A robot arm changes its grip on a microplate by setting it down in a fixed nest, turning the gripper and picking the plate up by its other sides. Design that nest. Heights are from the bench, radii from the deck's axis.

- Plate: 127.76 × 85.48 mm, up to 280 g, lying lengthways or crossways, underside at 50 mm. It may arrive 0.5 mm off.
- The gripper's tips come down to 54.5 mm beside the plate.
- The tower circles the nest; its nearest edge passes at 77.8 mm radius.
- Post: 20 mm across, top at 39 mm, with an M4 thread and two 3 mm dowels at y ±7 mm that stand 4 mm above it. A sleeve of 20.1 mm bore surrounds it up to 43 mm.
- The deck turns below, at 44 mm. On it stands a dam, 86 mm across and 46.8 mm high, which spilled liquid must not get over.
- Wiped with 70% ethanol.
- 200 a year.

Two plate directions in one nest call for lugs that serve one direction without blocking the other. Four corner lugs guide the long sides at 86.2 mm, and eight small ones stop the ends at 128.4 mm. That leaves 0.32 mm of play at each end and 0.36 mm at each side. A plate pushed fully into one corner reaches √(64.2² + 43.1²) = 77.3 mm, still 0.5 mm short of the tower.

The lugs are 3.5 mm high, 1 mm under the gripper's tips, and their 1.2 mm chamfers lead in a plate that lands 0.5 mm off.

The disc is 148 mm across and 5 mm thick. A 94 mm recess underneath fits over the dam with 0.7 mm above it, so the rim hangs 1.8 mm below the dam's top and liquid drips off outside. A 19.6 mm boss reaches down inside the sleeve to the post. The screw is sunk flush, and two shallow runnels lie under the plate's long sides in one of its two directions.

It is milled from 6061-T6.

The model, in CadQuery:

```python
"""Nest."""

from math import acos, asin, cos, degrees, radians, sin
import cadquery as cq

NEST_D, NEST_Z, NEST_FLOOR, NEST_TOP, POST_TOP = 148, 45, 50, 53.5, 39
NEST_L, NEST_W = 128.4, 86.2  # SBS nest
GUARD_D = 86
GUARD_TOP = 46.8
NEST_DOWELS = [(0, -7, POST_TOP), (0, 7, POST_TOP)]
LUG_R = 1.5  # corner radius of the lugs


def polar(r, angle):
    return r * cos(radians(angle)), r * sin(radians(angle))


def lug(x, y):
    """A lug between two straight sides and the rim, drawn through its corner centres."""
    r = NEST_D / 2 - 0.3 - LUG_R
    start, end = degrees(asin(y / r)), degrees(acos(x / r))
    return (
        cq.Workplane("XY", origin=(0, 0, NEST_FLOOR))
        .moveTo(x, y)
        .lineTo(*polar(r, start))
        .threePointArc(polar(r, (start + end) / 2), polar(r, end))
        .close()
        .offset2D(LUG_R)
        .extrude(NEST_TOP - NEST_FLOOR)
        .faces(">Z")
        .edges()
        .chamfer(1.2)
    )


nest = cq.Workplane("XY", origin=(0, 0, NEST_Z)).circle(NEST_D / 2).extrude(NEST_FLOOR - NEST_Z)

# SBS nest, both ways round
corner = NEST_W / 2 + LUG_R
end_x, end_y = NEST_L / 2 + LUG_R, 26 - 11 / 2 + LUG_R
for x, y in ((corner, corner), (end_x, end_y), (end_y, end_x)):
    for turn in (0, 90, 180, 270):
        nest = nest.union(lug(x, y).rotate((0, 0, 0), (0, 0, 1), turn))

# runnels under the plate's long sides
runnel = (
    cq.Workplane("XY", origin=(0, 0, NEST_FLOOR - 0.6))
    .rect(82, 3.2)
    .extrude(0.6)
    .edges("|Z")
    .fillet(1.4)
)
for y in (-NEST_W / 2 + 1.6, NEST_W / 2 - 1.6):
    nest = nest.cut(runnel.translate((0, y, 0)))

# overhangs the spill guard
guard = (
    cq.Workplane("XY", origin=(0, 0, NEST_Z))
    .circle((GUARD_D + 8) / 2)
    .extrude(GUARD_TOP + 0.7 - NEST_Z)
)
post = cq.Workplane("XY", origin=(0, 0, POST_TOP)).circle(19.6 / 2).extrude(NEST_FLOOR - POST_TOP)
nest = nest.cut(guard).union(post)

# Nest screw
nest = nest.copyWorkplane(cq.Workplane("XY", origin=(0, 0, NEST_FLOOR))).cskHole(4.5, 2 * 1.12 * 4, 90)

# A reamed hole over its deeper drilled core
dowel_hole = (
    cq.Workplane("XZ")
    .polyline([(0, 0), (1.51, 0), (1.51, 4.5), (1.45, 4.5), (1.45, 5.1), (0, 5.1 + 0.3 * 2.9)])
    .close()
    .revolve(360, (0, 0, 0), (0, 1, 0))
)
for place in NEST_DOWELS:
    nest = nest.cut(dowel_hole.translate(place))

result = nest
```
